A hollow piston rod must push and pull a fork with 8.1 kN, while the fork turns freely about the rod's axis. This part links the two. 180 a year, indoors.

- Rod: 49.9 mm outside, with an M42 x 1.5 thread inside, 34 mm deep. A radial M6 set screw sits 18 mm below its mouth. The joint is tightened to 80 N m with a hook spanner that has a 5 mm pin.
- Fork: 44 mm in diameter at its open end. Inside are two taper roller bearings, 15 x 35 x 11.75, 5 mm apart. The first starts 5.5 mm behind the fork's face.
- A seal, 25 x 37 x 5, fills those first 5 mm.
- A self-locking nut, M14 x 1.5 and 14 mm high, sets the bearings.
- A closing cap stands 51.5 mm behind the fork's face.
- Both bearings are greased from outside, through an M6 nipple.

When the leg pulls, everything hangs on a 14 mm thread, so the part is turned from 42CrMo4 and its journal ground.

From the rod upward it has an M42 spigot 32 mm long, a collar of 44 mm, a 25 mm land for the seal, the journal, and the M14 thread. The land is 6.5 mm long, which leaves a 1 mm gap between collar and fork. The journal is 14.99 mm, so the bearings slide on and the nut can set them. The tip ends 1.5 mm short of the closing cap.

A groove in the spigot takes the set screw wherever the thread comes tight. The collar, 18 mm high, has room for the nipple and for a 5.2 mm spanner hole.

Grease goes from the nipple to the axis, up a 6 mm bore and out under the cap. It must then pass both bearings to reach the seal.

The bore leaves 81 mm² at the M14 relief. There 8.1 kN gives 100 MPa, before the nut's preload.

The model, in CadQuery:

```python
"""Rod end. The rod's mouth lies on z = 0, and z points to the fork, whose face lies on z = 19."""

from math import dist
import cadquery as cq

TAP_DRILL = {3: 2.5, 5: 4.2, 6: 5, 8: 6.8, 10: 8.5, 12: 10.2}
RELIEF = 3  # width of the turned threads' reliefs
RELIEF_DEPTH = 2.2  # on the diameter
LEAD_IN = 0.5
JOURNAL_PLAY = 0.01  # g6: a journal that only rocks is this much smaller, so that its bearing slides on by hand
HOOK_D, HOOK_DEPTH, HOOK_ANGLE = 5.2, 6, 150  # for the 5 mm pin of a hook spanner, DIN 1810 B
DRILL_POINT = 0.3  # length of a 118 degree point, in diameters
UPPER_NECK = 44
ROD_THREAD = 42
ROD_SET_SCREW = 18
COLLAR_L = 18
ROD_END_SPIGOT = 32
SET_GROOVE = (39, 7)
SWIVEL_BEARING = (15, 35, 11.75, 10)
SWIVEL_RIB = 5
SWIVEL_THREAD = 14
SWIVEL_THREAD_L = 16
SWIVEL_SEAL, SWIVEL_LAND = (25, 37, 5), 6.5  # its lip faces out: it keeps dirt off, and lets spent grease pass
SWIVEL_FEED = 6  # leads the grease up the journal and under the cap, from where it must pass both bearings to the seal
SWIVEL_JOURNAL = SWIVEL_BEARING[0] - JOURNAL_PLAY
SWIVEL_L = 2 * SWIVEL_BEARING[2] + SWIVEL_RIB
NIPPLE_THREAD = 7.5


def chamfered(corners):
    """The line through corners (d, z) or (d, z, chamfer); the first and the last only give directions."""
    line = []
    for before, (d, z, *size), after in zip(corners, corners[1:], corners[2:]):
        for other in (before, after) if size else ():
            part = size[0] / dist((d / 2, z), (other[0] / 2, other[1]))
            line.append((d + (other[0] - d) * part, z + (other[1] - z) * part))
        line += [] if size else [(d, z)]
    return line


def outside(*corners):
    return chamfered([(0, corners[0][1]), *corners, (0, corners[-1][1])])


JOURNAL_Z = COLLAR_L + SWIVEL_LAND
JOURNAL_TOP = JOURNAL_Z + SWIVEL_L
ROD_END_TOP = JOURNAL_TOP + SWIVEL_THREAD_L
SWIVEL_FEED_Z = (COLLAR_L - SWIVEL_FEED) / 2
ROD_END_OUTSIDE = outside((ROD_THREAD, -ROD_END_SPIGOT, 1), (ROD_THREAD, 0), (UPPER_NECK, 0), (UPPER_NECK, COLLAR_L, LEAD_IN), (SWIVEL_SEAL[0], COLLAR_L), (SWIVEL_SEAL[0], JOURNAL_Z, 1),
                          (SWIVEL_JOURNAL, JOURNAL_Z), (SWIVEL_JOURNAL, JOURNAL_TOP - RELIEF, 0.3), (SWIVEL_THREAD, JOURNAL_TOP - RELIEF), (SWIVEL_THREAD, ROD_END_TOP, 1))
ROD_END_GROOVES = [(SET_GROOVE[0], -ROD_SET_SCREW - SET_GROOVE[1] / 2, -ROD_SET_SCREW + SET_GROOVE[1] / 2), (ROD_THREAD - RELIEF_DEPTH, -RELIEF, 0),
                   (SWIVEL_THREAD - RELIEF_DEPTH, JOURNAL_TOP - RELIEF, JOURNAL_TOP)]


def turn(outer):
    """The solid between a line of (diameter, z) and the axis."""
    points = [(0, outer[0][1]), *[(d / 2, z) for d, z in outer], (0, outer[-1][1])]
    return cq.Workplane("XZ").polyline(points).close().revolve(360, (0, 0, 0), (0, 1, 0))


def groove(d, z0, z1):
    return cq.Workplane("XY", origin=(0, 0, z0)).circle(d).circle(d / 2).extrude(z1 - z0)


def drilled(d, depth, origin):
    """A blind hole along -y that ends in the drill's point."""
    return (
        cq.Workplane("XY", origin=origin)
        .polyline([(0, 0), (d / 2, 0), (d / 2, -depth), (0, -depth - DRILL_POINT * d)])
        .close()
        .revolve(360, (0, 0, 0), (0, 1, 0))
    )


COLLAR_NIPPLE_AT = (0, UPPER_NECK / 2, COLLAR_L / 2)

end = turn(ROD_END_OUTSIDE)
for relief in ROD_END_GROOVES:
    end = end.cut(groove(*relief))

nipple = cq.Workplane("XZ", origin=COLLAR_NIPPLE_AT)
end = end.cut(nipple.circle(6 / 2).extrude(NIPPLE_THREAD))
end = end.cut(nipple.circle(TAP_DRILL[6] / 2).extrude(UPPER_NECK / 2))

feed = cq.Workplane("XY", origin=(0, 0, SWIVEL_FEED_Z)).circle(SWIVEL_FEED / 2).extrude(ROD_END_TOP - SWIVEL_FEED_Z)
end = end.cut(feed)

hook = drilled(HOOK_D, HOOK_DEPTH, COLLAR_NIPPLE_AT).rotate((0, 0, 0), (0, 0, 1), HOOK_ANGLE)
end = end.cut(hook)

result = end
```
